A lifting mast is pushed up by two slim hydraulic cylinders, one in each corner cover. Oil pushes directly on the rod's section; a guide on the rod's lower end steadies it. This job is the cylinder's barrel. Heights are in mm from its lower end.

- Rod: 28 diameter, 1390 stroke.
- Rod guide: 40 long, lowest position at 8. It will be turned to suit the bore, and lets oil pass.
- Base: welded to the lower end, with a pilot turned to suit.
- Head: welded over the upper end, in a socket from 1409 to 1424.
- Pressure: 150 bar working, 180 bar design.
- Room: covers stand 30 from the axis on two sides.
- The rod seal is in the head, so nothing seals on the barrel's bore.
- Needed: 300 a year.

Since the rod's own section does the lifting, the bore only has to pass oil and steady the guide. A 35 mm bore leaves 3.5 mm round the 28 mm rod. A larger bore would hold more oil and lift no more.

The wall is 5 mm. At the design pressure of 180 bar, the stress at the bore is 18 × (22.5² + 17.5²)/(22.5² - 17.5²) = 73 MPa, far below the yield of S355. The thickness also gives the base and head enough metal for pressure-tight welds. At 45 mm outside, the tube leaves 7.5 mm to the covers.

Cylinder tube is sold with its bore already honed to H8, so the guide runs well without any machining inside. The piece is simply sawn to 1424 mm, where it fills the head's socket. The ends stay plain, because no seal slides over them.

The part in build123d (millimetres):

```python
"""Side cylinder tube."""

import math
from build123d import *

Z = Vector(0, 0, 1)
MAST_LIFT = 1390
SIDE_TUBE = (45, 5)
SIDE_TUBE_TOP = 1900
SIDE_HEAD = (1885, 1938)
SIDE_PISTON = 40
SIDE_BASE = (20, 8)
LEAD_IN = (1.8, 15)  # length and angle of a chamfer for seals, cut only where lead_in is true; this tube has none
SIDE_GLAND_IN = 24
SIDE_PISTON_Z = SIDE_HEAD[1] - SIDE_GLAND_IN - MAST_LIFT - SIDE_PISTON
SIDE_SEAT = SIDE_PISTON_Z - sum(SIDE_BASE)
CUT = Mode.SUBTRACT
LEAD_IN_STEP = 2 * LEAD_IN[0] * math.tan(math.radians(LEAD_IN[1]))


def at(point, way=Z):
    return Plane(point, z_dir=way).location


def outline(points, plane=Plane.XY):
    """A polygon; a third number rounds that corner."""
    with BuildSketch(plane) as sketch:
        Polygon(*[p[:2] for p in points], align=None)
        for u, v, *radius in points:
            if radius and radius[0]:
                fillet(vertices().sort_by_distance((u, v, 0))[0], radius[0])
    return sketch.sketch


def cones(d0, d1, starts, way, length):
    with Locations(*[at(p, way) for p in starts]):
        Cone(d0 / 2, d1 / 2, length, align=(Align.CENTER, Align.CENTER, Align.MIN), mode=CUT)


def turned(profile, mode=Mode.ADD):
    """A revolve about z; the profile's points are diameter, z and perhaps a corner radius."""
    revolve(outline([(d / 2, *rest) for d, *rest in profile], Plane.XZ), Axis.Z, mode=mode)


def sleeve(bore, outside, low, high, mode=Mode.ADD):
    turned([(bore, low), (outside, low), (outside, high), (bore, high)], mode)


tube = SIDE_TUBE
length = SIDE_TUBE_TOP - SIDE_SEAT - SIDE_BASE[0]
lead_in = False

bore = tube[0] - 2 * tube[1]
with BuildPart() as part:
    sleeve(bore, tube[0], 0, length)
    if lead_in:
        cones(bore + LEAD_IN_STEP, bore, [(0, 0, length)], -Z, LEAD_IN[0])

result = part.part
```
